A robot's forearm is rolled by a hollow reducer with cables through its middle, and this gear brings the motor's torque to the reducer's input sleeve. The sleeve's seat is 86.09 mm in diameter and 18 mm long, ends at a shoulder of 88 mm, and has a 6 × 6 × 14 mm key at mid-length that stands 2.5 mm proud; the driving pinion has 24 teeth of module 2.5 at 20°, is 22 mm wide, centred on the same 18 mm, and lies 117.5 mm off the axis. The gear turns both ways in grease at up to 1,700 rpm inside a room of 190 mm diameter, the pinion brings up to 30 N m, and 1,500 gears are made a year.

From the centre distance, 2 × 117.5 / 2.5 − 24 gives 70 teeth. The tip circle is then 180 mm, which leaves 5 mm to the wall of the room.

I make the gear as wide as its seat, 18 mm. The 22 mm pinion overlaps it by 2 mm at each side, so small errors in endwise position cost no face width. The pinion's 30 N m on a 30 mm radius puts 1 kN on the teeth, or about 1,000 / (18 × 2.5 × 0.43) = 52 MPa at the root.

The shape is a plain flat ring without hub or web, simple to turn and hob. It is 16MnCr5, case-hardened for the flanks, with flanks and bore ground afterwards. The 86 mm bore presses on the sleeve with 0.09 mm of interference, and a broached keyway backs up the press.

CAD program (CadQuery, mm):

```python
"""J4 centre gear."""

import math
import cadquery as cq

module, teeth, width, backlash = 2.5, 70, 18, 0.12
sleeve = 88
bore = sleeve - 2
key_width, key_height, key_sunk = 6, 6, 3.5

radius = module * teeth / 2
tip = radius + module


def polar(radius, angle):
    return radius * math.cos(math.radians(angle)), radius * math.sin(math.radians(angle))


def sketch():
    """Involute teeth of 20 degrees, one of them on +x."""
    base, root = radius * math.cos(math.radians(20)), radius - 1.25 * module

    def involute(r):
        angle = math.acos(min(base / r, 1))
        return math.tan(angle) - angle

    def half(r):
        return math.degrees((math.pi * module / 2 - backlash) / (2 * radius) + involute(radius) - involute(r))

    middle = (root + tip) / 2
    profile = cq.Workplane("XY").moveTo(*polar(root, -half(root)))
    for k in range(teeth):
        a = 360 * k / teeth
        if k:
            profile = profile.lineTo(*polar(root, a - half(root)))
        profile = (
            profile.threePointArc(polar(middle, a - half(middle)), polar(tip, a - half(tip)))
            .threePointArc(polar(tip, a), polar(tip, a + half(tip)))
            .threePointArc(polar(middle, a + half(middle)), polar(root, a + half(root)))
        )
    return profile.close()


def reach(d):
    """From the axis to the floor of the hub's keyway."""
    return d / 2 - key_sunk + key_height + 0.3


gear_blank = (
    cq.Workplane("XY")
    .circle(tip)
    .circle(bore / 2)
    .extrude(width)
    .edges("%CIRCLE")
    .chamfer(0.5)
)
way = cq.Workplane("XY").center(reach(bore) / 2, 0).rect(reach(bore), key_width).extrude(width)

wheel = gear_blank.intersect(sketch().extrude(width)).cut(way)

result = wheel
```
